A barrel-shaped roller in a heavy cart's wheel turns on a fixed axle, which is the part wanted here. Distances run from the roller's middle.

Two needle bearings without inner rings, for a 20 mm shaft and 20 mm wide, are centred at ±68 mm. Aluminium plates support the axle in reamed 20 mm holes from 84.5 to 93 mm on each side. Beyond that, each plate has a round pocket 25 mm across for whatever holds the axle; nothing may reach past 112 mm.

The plates may be drawn together by 0.1 mm each, no further, or the roller's end play is lost. They mustn't carry a lasting clamping force.

The roller's load is up to 9.8 kN and can act as far as 78 mm from the middle. Dust and grit are about. The axle must push out when a roller is changed. Yearly number: 1,600.

The needles run directly on the axle, so its surface must be hard and ground. I start from hardened shafting that is bought ground to 20 h6, turn both ends down to the soft core for M10 threads and blacken the piece. The race isn't ground again, which would take it under size.

The race is 20 h6, 19.987 to 20.000 mm, and drawn at the middle of that, 19.993 mm. The needles need this because they have no inner rings. A race of 19.96 mm would slide through the reamed holes more easily, but it is 0.027 mm below the limit, so the bearings would have too much play and fewer needles would share the load. I ask the plates' designer to ream the holes to 20 F7, 20.020 to 20.041 mm; the axle then still slides, with 0.020 to 0.054 mm of play. With the load at 78 mm, the nearer plate takes 9.8 × 166.75 / 177.5 = 9.2 kN. Over the 20.6 mm from there to the bearing's middle that gives 190 N m, or 242 MPa in the race.

The shoulders are 185.8 mm apart, 0.2 mm less than the plates' outer seats. A nut with its washer draws each plate in by 0.1 mm and then seats on steel, so the preload stays in the axle. This length is held within 0.05 mm, because end play depends on it.

The threaded ends reach 109 mm, inside the 112 allowed. The shoulders' edges are chamfered to enter the needles safely.

The part in FreeCAD (millimetres):

```python
"""Roller axle."""

import FreeCAD as App
import Part
from FreeCAD import Vector

NUT_SEAT = 93
NEEDLE_BORE = 20
AXLE_HOLE, AXLE_PLAY, AXLE_DRAW, AXLE_HALF = NEEDLE_BORE + 0.03, 0.037, 0.1, 109  # the nuts draw each plate in so far, and then seat on the axle
AXLE_D, AXLE_SHOULDER = AXLE_HOLE - AXLE_PLAY, NUT_SEAT - AXLE_DRAW  # holes 20 F7 and race 20 h6, each drawn at the middle of its limits


def half_section(*points):
    """The half section, as (r, z), of a round piece."""
    corners = [Vector(r, 0, z) for r, z in points]
    return Part.Face(Part.makePolygon(corners + corners[:1]))


def make_roller_axle():
    """The needles' race. It passes through both plates, and its shoulders take the nuts' preload off the aluminium."""
    r = AXLE_D / 2
    half = [(0, AXLE_HALF), (4, AXLE_HALF), (5, AXLE_HALF - 1), (5, AXLE_SHOULDER), (r - 0.5, AXLE_SHOULDER), (r, AXLE_SHOULDER - 1)]  # M10 ends
    section = half_section(*half, *[(x, -z) for x, z in reversed(half)])
    return section.revolve(Vector(0, 0, 0), Vector(0, 0, 1), 360)


result = make_roller_axle()
Part.show(result)
```
